- Joins the pelvic rail of a powered suit to its spine, at the joint where the trunk bends forward.
- Datum: the bend axis; y back, z up.
- Rail: flat rear face at y −37, with two M8 screws coming through it at z −88 and −60.
- Fork of the spine: 26.2 mm gap, 16 mm pin, two bushes of 18 mm outside diameter with 1 mm flanges. The fork's floor is 15 mm from the axis, and must land on solid metal at 3° back and 40° forward.
- A locking plunger with an 8 mm pin enters at y −33, z −9 when the trunk is upright, and carries 2.4 kN.
- A spring's M10 post screws in from behind at y 48, z −138. It pulls upward with up to 1.25 kN, 21 mm behind its seat.
- 3 a year.

Every interface lies in one upright plane, so I draw the lug as a single side profile and mill it from plate. It is 24 mm thick: the fork's gap less two bush flanges and 0.2 mm of float. Grade 2 titanium keeps it light, and the load allows it. The lock's 83 Nm (2.4 kN at 34 mm) bends a neck 52 mm deep, with a rail screw's hole in it, by only about 10 MPa.

The top has two flat lands, 15 mm from the axis and tilted 3° back and 40° forward. The fork's floor stands flat on one of them at each end of travel, so the joint needs no stop pins. A nose in front holds the 8.1 mm lock hole. A tail reaches down and back to the spring post.

The tapped holes are blind, 19 mm deep for the rail's screws and 18 for the post. The sharper inside corners have a radius of at least 6.5 mm, so a 12 mm cutter can run the whole outline.

The part in FreeCAD (millimetres):

```python
"""Spine lug. The fork's floor stands on one of its two lands at each end of the bend. Its nose takes the lock, its tail the spring"""

import math
import FreeCAD as App
import Part
from FreeCAD import Vector

SPINE_Y, BEND_Z = 140, 960
X, Y = Vector(1, 0, 0), Vector(0, 1, 0)
forward, back = -40, 3  # its spring draws it to a stop just past upright
PIN = 16
BUSH_WALL = 1
FORK_FLOOR = 15
TANG = 24
RAIL_Y = 91
RAIL_THICK = 12
RAIL_Z0 = 856
RAIL_Z1 = 916
RAIL_BOLTS = (872, 900)
PLUNGER_HOLE = 8.1
BEND_LOCK = (-33, -9)
TAIL = (188, 822)
SPINE_POST = 10


def polar(r, angle, centre=(0, 0)):
    return centre[0] + r * math.cos(math.radians(angle)), centre[1] + r * math.sin(math.radians(angle))


def outline(points, x):
    """A face across x through corners (y, z) or (y, z, corner radius)."""
    corners = [Vector(x, p[0], p[1]) for p in points]
    bends = []
    for i, p in enumerate(points):
        corner = corners[i]
        if len(p) == 2:
            bends.append((corner, corner, corner))
            continue
        radius = p[2]
        before = (corners[i - 1] - corner).normalize()
        after = (corners[(i + 1) % len(corners)] - corner).normalize()
        half = before.getAngle(after) / 2
        reach = radius / math.tan(half)
        middle = corner + (before + after).normalize() * (radius / math.sin(half) - radius)
        bends.append((corner + before * reach, middle, corner + after * reach))
    edges = []
    for i, (start, middle, end) in enumerate(bends):
        edges.append(Part.LineSegment(bends[i - 1][2], start).toShape())
        if len(points[i]) == 3:
            edges.append(Part.Arc(start, middle, end).toShape())
    return Part.Face(Part.Wire(edges))


BUSH_BORE = PIN + 2 * BUSH_WALL

rear, (y, z) = RAIL_Y + RAIL_THICK, TAIL
land = lambda angle, u: polar(u, -angle, polar(FORK_FLOOR, 90 - angle, (SPINE_Y, BEND_Z)))
nose = SPINE_Y + BEND_LOCK[0] - 10
side = [(rear, RAIL_Z0 + 4), (rear + 22, RAIL_Z0 + 4, 6.5), (y - 22, z - 12, 8), (y, z - 12), (y, z + 12), (SPINE_Y + 15, RAIL_Z1 - 16, 30),
        land(back, 14), land(back, 1), land(forward, -1), (*land(forward, -18), 6.5),
        (nose, BEND_Z, 8), (nose, BEND_Z - 20, 8), (rear, RAIL_Z1 + 2)]

part = outline(side, -TANG / 2).extrude(X * TANG)
holes = [
    Part.makeCylinder(BUSH_BORE / 2, TANG + 2, Vector(-TANG / 2 - 1, SPINE_Y, BEND_Z), X),
    Part.makeCylinder(PLUNGER_HOLE / 2, TANG + 2, Vector(-TANG / 2 - 1, SPINE_Y + BEND_LOCK[0], BEND_Z + BEND_LOCK[1]), X),
]
holes += [Part.makeCylinder(4, 19, Vector(0, rear, bolt), Y) for bolt in RAIL_BOLTS]
holes.append(Part.makeCylinder(SPINE_POST / 2, 18, Vector(0, y, z), -Y))
for hole in holes:
    part = part.cut(hole)

result = part.translated(Vector(0, -SPINE_Y, -BEND_Z))
Part.show(result)
```
